A power module is held in its cage by one captive thumb screw beside it. Design the piece that carries this screw. Datum: the module's front face, with y from the centre line and z from the underside.

The face is 1 mm steel, ends at y = -42.5 and is flush with the cage's front. The piece is fixed to it, and its back must meet the cage to stop the module. Two pegs on the face, 3 mm across and 0.5 high, stand at y = -34, z = 20.5 and 33. A 3 mm lamp comes through at y = -34, z = 12. The handle's post and the fan's openings begin at y = -25.

The cage's thread is at y = -49, z = 30.5; the screw's retainer presses into a 5.5 mm hole. Stay between z = 0 and 41, as another module lies above or below. The screw pulls back with 134 N. We build 20,000 a year.

Face and cage lie in one plane, so a flat plate does the job without a bend. It is stamped from 2 mm mild steel S235, spot-welded to the face and plated.

The screw sits 6.5 mm beyond the face's edge, and the ear is 15 mm wide: 134 × 6.5 / (15 × 2²/6) = 87 MPa, well under 235. In 1 mm sheet the same ear would see 348 MPa.

The ear reaches y = -56.5, which leaves 4.75 mm of metal outside the retainer's hole. On the face the plate runs from z = 3 to 38 and inward to y = -26.5, 1.5 mm clear of the post. This gives the welds a broad area.

Holes of 3.1 mm drop over the two pegs and fix both position and angle before welding. The lamp has a 4 mm hole. The ear's outer corners are rounded to 5 mm, as hands pass there.

The model, in CadQuery:

```python
"""Lock bracket. A plate on the module's front face, which lies at x = 225 here; its ear meets the cage's face."""

import cadquery as cq

W = 85
H = 41
T = 1
SIDE = W / 2
MID = H / 2
PLAY = 0.1
FRONT = 225
LOCK = (-49, 30.5)
LOCK_HOLE = 5.5
LOCK_T, LOCK_EAR, LOCK_ROOT = 2, 15, -26.5  # plate: sheet, width of its ear, its edge by the fan
PEG = 3
PEGS = [(-34, MID), (-34, 33)]
LAMP, LAMP_D = (-34, 12), 3

side, tip = T - SIDE, LOCK[0] - LOCK_EAR / 2
under, top = LOCK[1] - LOCK_EAR / 2, LOCK[1] + LOCK_EAR / 2

bracket = (
    cq.Workplane("YZ", origin=(FRONT, 0, 0))
    .polyline([(LOCK_ROOT, H - top), (LOCK_ROOT, top), (tip, top), (tip, under), (side, under), (side, H - top)])
    .close()
    .extrude(LOCK_T)
)
bracket = bracket.edges("|X and (not <Y)").fillet(2)
bracket = bracket.edges("|X and <Y").fillet(5)

holes = (
    cq.Workplane("YZ", origin=(FRONT, 0, 0))
    .pushPoints([LOCK])
    .circle(LOCK_HOLE / 2)
    .pushPoints([LAMP])
    .circle(LAMP_D / 2 + T / 2)
    .pushPoints(PEGS)
    .circle((PEG + PLAY) / 2)
    .extrude(LOCK_T)
)

result = bracket.cut(holes)
```
